A small motor's carbon brush needs to be pressed on a 4.4 mm commutator and fed with up to 1 A, by a part that also holds it. From the motor's axis, the brush's shoulders lie 4.6 mm out when new, with a tenon 1.2 mm square and 1.1 mm long pointing away from the commutator; the flat brass terminal that feeds it has its face 8.9 mm to the side, at right angles to the brush, 3.9 mm wide and centred on the axis, and reaches from 1.3 mm below the brush's mid-height to 1.5 mm above. The surrounding wall has a 10.25 mm radius, the nearest spinning ring starts 1.75 mm above the brush's mid-height and can float 0.3 mm toward it, the brush must go on with a push and stay on as it wears, and the yearly need is 400,000.

One strip can be spring, conductor and brush clip together. Phosphor bronze springs well, conducts and welds to brass; it is blanked and bent from 0.12 mm strip.

The foot lies flat on the terminal over its 3.9 mm width. A bend of 0.8 mm inside radius turns the strip into an arm that passes over the commutator and ends 1.8 mm beyond the brush's middle. The long arm keeps the force from falling quickly as the brush wears. A leaf bent square, to the shape it has on a new brush, would press with no force. So the bend is closed by 8° more, to 98°, and the free arm lies 1.1 mm further in at the brush. Arm, bend and the free end of the foot give about 0.1 N per mm, so a new brush is pressed with about 0.11 N, and the force is gone after 1.1 mm of wear. The strip is 2.6 mm high, which fits the terminal and lies 0.45 mm below the nearest spinning ring, or 0.15 mm when the ring has floated toward it.

A window of 2.2 × 1.24 mm takes the tenon. Its metal isn't cut away but turned outward into two leaning jaws, 1.06 mm apart at the tips. The 1.2 mm tenon spreads them going in, and they bite if it is pulled back. Beside the window 1.36 × 0.12 = 0.16 mm² of metal remains, so 1 A is about 6 A/mm².

CAD program (OpenSCAD, mm):

```openscad
// Brush leaf, drawn free; a new brush pushes its arm out by 8 degrees, square to the foot.
// About the motor's axis: its foot lies on the terminal, its arm passes over the commutator.

$fn = 96;
eps = 0.01;

TERMINAL_SPAN = 18.1;
TERMINAL_T = 0.3;
TERMINAL_HEAD_W = 3.9;
LEAF_T = 0.12;
LEAF_H = 2.6;
LEAF_BEND_R = 0.8;
LEAF_Y = 4.6;
LEAF_TIP = 1.8;
LEAF_FREE = 8;  // the bend is closed by this much more than square, to press the brush
LEAF_X = (TERMINAL_SPAN - TERMINAL_T) / 2;
BEND_X = LEAF_X - LEAF_T - LEAF_BEND_R;
BEND_Y = LEAF_Y - LEAF_BEND_R;
TENON_W = 1.2;
JAW_W = 1;
JAW_L = 0.65;
JAW_ANGLE = 70;
JAW_BEND_R = 0.25;
JAW_SLIT = 0.12;
JAW_GRIP = 0.14;  // two leaning jaws give as the tenon enters, and their tips spring on it with 2 to 3 N each
JAW_ROOT = (TENON_W - JAW_GRIP) / 2 + (JAW_BEND_R + LEAF_T) * sin(JAW_ANGLE) + JAW_L * cos(JAW_ANGLE);
LEAF_WINDOW_H = JAW_W + 2 * JAW_SLIT;

function polar(r, angle) = r * [cos(angle), sin(angle)];

function arc(r, start, end) =
    let (n = ceil($fn * abs(end - start) / 360))
    [for (i = [0:n]) polar(r, start + (end - start) * i / n)];

// Turns the arm in about the bend's centre
module lean() {
    translate([BEND_X, BEND_Y, 0])
        rotate([0, 0, LEAF_FREE])
            translate([-BEND_X, -BEND_Y, 0])
                children();
}

// Sheet bent about the origin, with a straight length before and after the bend
module bent_strip(r, angle, before, after) {
    r_out = r + LEAF_T;
    straight = polar(after, angle + 90);
    polygon(concat(
        [[r_out, -before]],
        arc(r_out, 0, angle),
        [polar(r_out, angle) + straight, polar(r, angle) + straight],
        arc(r, angle, 0),
        [[r, -before]]
    ));
}

module jaw() {
    translate([-JAW_ROOT, LEAF_Y + LEAF_T + JAW_BEND_R, 0])
        rotate([0, 0, -90])
            linear_extrude(height = JAW_W, center = true)
                bent_strip(JAW_BEND_R, JAW_ANGLE, eps, JAW_L);
}

union() {
    difference() {
        // Foot, bend and leaning arm
        translate([BEND_X, BEND_Y, 0])
            linear_extrude(height = LEAF_H, center = true)
                bent_strip(LEAF_BEND_R, 90 + LEAF_FREE, BEND_Y + TERMINAL_HEAD_W / 2, BEND_X + LEAF_TIP);

        lean()
            translate([0, LEAF_Y, 0])
                cube([2 * JAW_ROOT, 1, LEAF_WINDOW_H], center = true);
    }

    // The window's metal is turned up into two jaws: a funnel for the tenon going in, and barbs against its coming out
    lean() {
        jaw();
        mirror([1, 0, 0]) jaw();
    }
}
```
